We need 200 removable bottom covers a year for a bench instrument's case, which technicians open with a screwdriver to reach the tubes inside. From the cover's centre, the side flanges above have M4 threads 197 mm to the left and right, at mid-depth and 150 mm in front and behind; the screws for these threads come up through six rubber feet, 20 mm across and 10 mm high, which sit under the cover. The case is 428 mm wide, and its front and rear panels, 331.3 mm apart inside, reach down past the cover's upper face; nothing inside rests on the cover.

With nothing resting on it, the cover only has to keep its shape, stay off the bench and pass the feet's load straight up to the flanges. A flat sheet of 1.52 mm DC01, laser cut and powder coated, does that. It weighs 1.7 kg, and between screws 394 mm apart it sags 5 x 16.5 x 394³/(384 x 210,000 x 96.6) = 0.65 mm, against 10 mm of height under the feet.

The sheet is 428 mm wide, to cover both side flanges, and 330.3 mm deep. That leaves 0.5 mm at the front and rear panels, so it drops out between them without either being loosened.

Six 4.5 mm holes match the flange threads. Each screw holds a foot and the cover together, so six screws are all that a technician has to undo.

CAD program (build123d, mm):

```python
"""Floor."""

from build123d import *

CLEAR = {3: 3.4, 4: 4.5, 5: 5.5, 16: 16.5, 20: 20.5}  # clearance holes
CASE_W = 430
CASE_D = 350
SHEET = 1.52
PANEL_T = 3.04
BEZEL_T = 12.7
SHELL_W, SHELL_FRONT, SHELL_BACK = CASE_W - 2, BEZEL_T + PANEL_T, CASE_D - 3
SHELL_L = SHELL_BACK - SHELL_FRONT
FIX_X = 197
FOOT_Y, STUD_Y = (-150, 0, 150), (-120, 120)
FEET, STUDS = ([(x, y) for x in (-FIX_X, FIX_X) for y in row] for row in (FOOT_Y, STUD_Y))


def holes(d, places):
    """Round holes in a sketch."""
    with Locations(*places):
        Circle(d / 2, mode=Mode.SUBTRACT)


with BuildPart() as floor:
    with BuildSketch():
        RectangleRounded(SHELL_W, SHELL_L - 1, 2)
        holes(CLEAR[4], FEET)
    extrude(amount=SHEET)

result = floor.part
```
